This part joins a mower's left front wheel to its beam, and lets the wheel swivel freely and trail. Heights are from the ground on the swivel axis. A plastic bush, bored 6.5 mm, runs from 92.5 to 129, and a seat in the beam's roof at 162.5 carries the load. The wheel is 82 mm across and 30 mm wide, with its axle 37 mm behind the swivel and its middle in line with it. Its two bearings, bored 6.35 mm, reach from 11 mm inboard of that middle to 5.3 mm outboard; the wheel goes on from outside against a 1 mm shim. When the mower is lifted, the wheel must drop 10 mm and then hang, and a ring magnet above the bush drops with it. At worst one wheel carries 70 N. It works in wet grass. 4,000 a year.

A single rod can be both swivel pin and axle. Drawn 304 stainless at 6.35 mm fits the bearings as delivered, so no turning is needed; it is bent three times at 8 mm radius and cross-drilled.

From the roof seat it runs straight down through the bush to 85 mm, above the tyre. There it crosses to the wheel's inner side, 26 mm from the middle, which leaves about 8 mm beside the tyre. It slopes down and back to the axle and turns outward through the wheel. The outside stays free for fitting the wheel.

The bend beside the wheel is 43 mm from the load in plan, so 70 × 43 / 25 mm³ gives at most 120 MPa, well within cold-drawn stock.

Two 2 mm holes take spring pins. One at 140 mm lands on the bush after a 10 mm drop and seats the magnet; the other, 13 mm inboard of the wheel's middle, backs the shim.

The part in FreeCAD (millimetres):

```python
"""Left caster rod."""

import math

import FreeCAD as App
import Part
from FreeCAD import Vector

CASTER_R = 41
WEB_Z = -11
TRAIL = 37
ROD_D = 6.35
ROD_BEND = 8
ROD_KNEE = 85
ROD_OFFSET = 26
ROD_TOP, ROD_END, SWIVEL_Z, LIFT_DROP = 162.5, 9.5, (94, 126), 10
BUSH_L = SWIVEL_Z[1] - SWIVEL_Z[0] + 3
CROSS_PIN = (2, 10)
SHIM_T = 1
DROP_PIN_Z, WHEEL_PIN_Z = SWIVEL_Z[0] + BUSH_L + LIFT_DROP + CROSS_PIN[0] / 2, WEB_Z - SHIM_T - CROSS_PIN[0] / 2


def rod_corners(side):
    """Down the swivel, across to the wheel's inner side, back to the axle and out through the wheel."""
    y = -side * ROD_OFFSET
    return [Vector(*p) for p in ((0, 0, ROD_TOP), (0, 0, ROD_KNEE), (-3, y, ROD_KNEE - 3), (-TRAIL, y, CASTER_R), (-TRAIL, side * ROD_END, CASTER_R))]


def rod_holes(side):
    """For the two spring pins; z runs along each."""
    return [
        App.Placement(Vector(0, 0, DROP_PIN_Z), App.Rotation(Vector(0, 0, 1), Vector(0, 1, 0))),
        App.Placement(Vector(-TRAIL, side * WHEEL_PIN_Z, CASTER_R), App.Rotation()),
    ]


def bent_wire(points, radius):
    """Straight lines through the points, with a tangent arc at each inner corner."""
    edges = []
    start = points[0]
    for before, corner, after in zip(points, points[1:], points[2:]):
        back = (before - corner).normalize()
        ahead = (after - corner).normalize()
        half = back.getAngle(ahead) / 2
        setback = radius / math.tan(half)
        arc_start = corner + back * setback
        arc_end = corner + ahead * setback
        arc_mid = corner + (back + ahead).normalize() * (radius / math.sin(half) - radius)
        edges.append(Part.LineSegment(start, arc_start).toShape())
        edges.append(Part.Arc(arc_start, arc_mid, arc_end).toShape())
        start = arc_end
    edges.append(Part.LineSegment(start, points[-1]).toShape())
    return Part.Wire(edges)


side = 1

corners = rod_corners(side)
profile = Part.Wire([Part.makeCircle(ROD_D / 2, corners[0])])
rod = bent_wire(corners, ROD_BEND).makePipeShell([profile], True, False)

ends = (corners[0], corners[-1])
end_edges = [e for e in rod.Edges if any(e.CenterOfMass.distanceToPoint(p) < 0.01 for p in ends)]
rod = rod.makeChamfer(0.5, end_edges)

pin = Part.makeCylinder(CROSS_PIN[0] / 2, CROSS_PIN[1], Vector(0, 0, -CROSS_PIN[1] / 2))
for hole in rod_holes(side):
    rod = rod.cut(pin.transformed(hole.toMatrix()))

result = rod
Part.show(result)
```
